- Top side rail of a light frame that holds a tarpaulin over a vehicle's rear equipment bay.
- Fits between two upright aluminium posts, 30 mm square, with centres 1,105 mm apart; its top is flush with theirs.
- The tarpaulin lies on top and is held by three M6 screws, 20 mm long: one at mid-length and one 480 mm to each side. They are undone often.
- Someone will lean on it while reaching into the bay: 500 N at mid-length.
- Rain, dust and vibration.
- Two a year.

The posts are aluminium and the joints are welded, so the rail is aluminium too: 6063-T6 square tube, 30 × 30 × 3 mm, which meets the posts flush on every face. Its length is 1,105 − 30 = 1,075 mm, sawn square at both ends.

The cover screws come out often, and a 3 mm aluminium wall would hold only three turns of an M6 thread. The top wall therefore has three 9 mm holes for steel rivet nuts, at mid-length and 480 mm to each side. Below the top face there are 27 mm to the lower wall, room for a 17 mm nut and the 20 mm screw.

The middle hole lies where leaning bends the rail most. There the moment is 500 × 1,075/4 = 134 N m, and the weakened section sees about 70 N/mm², well within what the alloy bears. The holes are drilled in a jig, so that both rails match the cover.

The model, in CadQuery:

```python
"""Bay rail."""

import cadquery as cq

RIVET_NUT = {6: (9, 17), 8: (11, 19), 10: (13, 24), 12: (16, 28)}  # body and length; thin walls aren't tapped

LIGHT_WALL = 3
DECK_SPLIT = 3045
RACK_TUBE = 30
BAY_X = (DECK_SPLIT + 20, 4170)
BAY_RAIL_HOLES = [(x, 0) for x in (-480, 0, 480)]


def bar(width, height, wall, length):
    """Hollow section along x."""
    bore = (
        cq.Workplane("XY")
        .box(length, width - 2 * wall, height - 2 * wall)
        .edges("|X")
        .fillet(wall / 2)
    )
    return cq.Workplane("XY").box(length, width, height).edges("|X").fillet(1.5 * wall).cut(bore)


length = BAY_X[1] - BAY_X[0] - RACK_TUBE

result = (
    bar(RACK_TUBE, RACK_TUBE, LIGHT_WALL, length)
    .faces(">Z")
    .workplane(origin=(0, 0, 0))
    .pushPoints(BAY_RAIL_HOLES)
    .hole(RIVET_NUT[6][0], LIGHT_WALL)
)
```
